- Sits on top of a lift cylinder's rod and carries the arm's two link plates. A parallel safety rod also hangs on it.
- Datum: the middle of the shaft, on the cylinder's axis.
- Cylinder rod: 32 mm, ending in an M27 x 2 thread 38 long. Its shoulder is 21 mm below the shaft's axis.
- Link plates: spherical bearings at +85 and -85 mm, bore 30, inner ring 22 wide and 34 across its face.
- Safety rod: hangs from a collar 44 long, bored 30, from -97 to -141 mm. Its force acts at -125.
- Loads: 5.8 kN from the cylinder, or up to 10 kN from the safety rod alone.
- The plates swing a little as the arm lifts.
- 50 a year.

Two cases size this shaft. With the cylinder pushing, half of 5.8 kN acts 85 mm from the middle: 246 N m. The rod's thread removes much of the section there, so the body is 50 mm. What remains has about 3.1 cm³, and the stress is 80 MPa. With the safety rod holding 10 kN, it overhangs the bearing by 40 mm; 400 N m on the 30 mm journal is 150 MPa. Tempered 42CrMo4 keeps a wide margin on that, in spite of the notches at thread and shoulders.

The shaft is turned from bar and its journals are ground. The body steps down to 34 just before each bearing, so that it touches only the inner ring. A flat, 44 long and 21 from the axis, seats the rod's shoulder, and the M27 hole goes right through. The +85 end has an M10 thread for an end washer. A 20 mm stub continues past the collar to -203.

The model, in CadQuery:

```python
"""Cross shaft. z runs along it, and x points down to the cylinder."""

import cadquery as cq

PITCH = 1.5  # M10
EDGE = 0.5  # lead-in on turned edges
JOURNAL_PLAY = 0.02
FORK = 160
PLATE_T = 10
PIN_THREAD = 24
CROSS_BEARING = (30, 47, 22)
CROSS_D, CROSS_FLAT, CROSS_STUB, ROD_THREAD = 50, 21, 20, 27
CROSS_Y = (FORK + PLATE_T) / 2
CROSS_JOURNAL = CROSS_BEARING[0] - JOURNAL_PLAY
CROSS_IN, CROSS_END = (CROSS_Y + s * CROSS_BEARING[2] / 2 for s in (-1, 1))
COLLAR_L = 44
COLLAR_FROM = -CROSS_END - 1
STUB_FROM, STUB_TO = -203, COLLAR_FROM - COLLAR_L - 2
SHOULDER_D, SHOULDER_L = 34, 3
BODY_END = CROSS_IN - SHOULDER_L
TOP = CROSS_END - 0.5
CROSS_FLAT_L = 44

# (radius, z) along the turned face, with its proud corners chamfered
stub, journal, shoulder, body = (d / 2 for d in (CROSS_STUB, CROSS_JOURNAL, SHOULDER_D, CROSS_D))
outside = [
    (0, STUB_FROM),
    (stub - EDGE, STUB_FROM),
    (stub, STUB_FROM + EDGE),
    (stub, STUB_TO),
    (journal - EDGE, STUB_TO),
    (journal, STUB_TO + EDGE),
    (journal, -CROSS_IN),
    (shoulder - EDGE, -CROSS_IN),
    (shoulder, -CROSS_IN + EDGE),
    (shoulder, -BODY_END),
    (body - EDGE, -BODY_END),
    (body, -BODY_END + EDGE),
    (body, BODY_END - EDGE),
    (body - EDGE, BODY_END),
    (shoulder, BODY_END),
    (shoulder, CROSS_IN - EDGE),
    (shoulder - EDGE, CROSS_IN),
    (journal, CROSS_IN),
    (journal, TOP - EDGE),
    (journal - EDGE, TOP),
    (0, TOP),
]

flat = cq.Workplane("XY", origin=(CROSS_FLAT, 0, 0)).box(
    CROSS_D, CROSS_D, CROSS_FLAT_L, centered=(False, True, True)
)
rod_hole = cq.Workplane("YZ").circle(ROD_THREAD / 2).extrude(CROSS_D, both=True)

result = (
    cq.Workplane("XZ")
    .polyline(outside)
    .close()
    .revolve(360, (0, 0), (0, 1))
    .cut(flat)
    .cut(rod_hole)  # M27 x 2, the ISO 15552 rod end
    # A blind M10 thread, drilled three pitches deeper.
    .faces(">Z")
    .workplane(origin=(0, 0, TOP))
    .cboreHole(10 - PITCH, 10, PIN_THREAD, PIN_THREAD + 3 * PITCH)
)
```
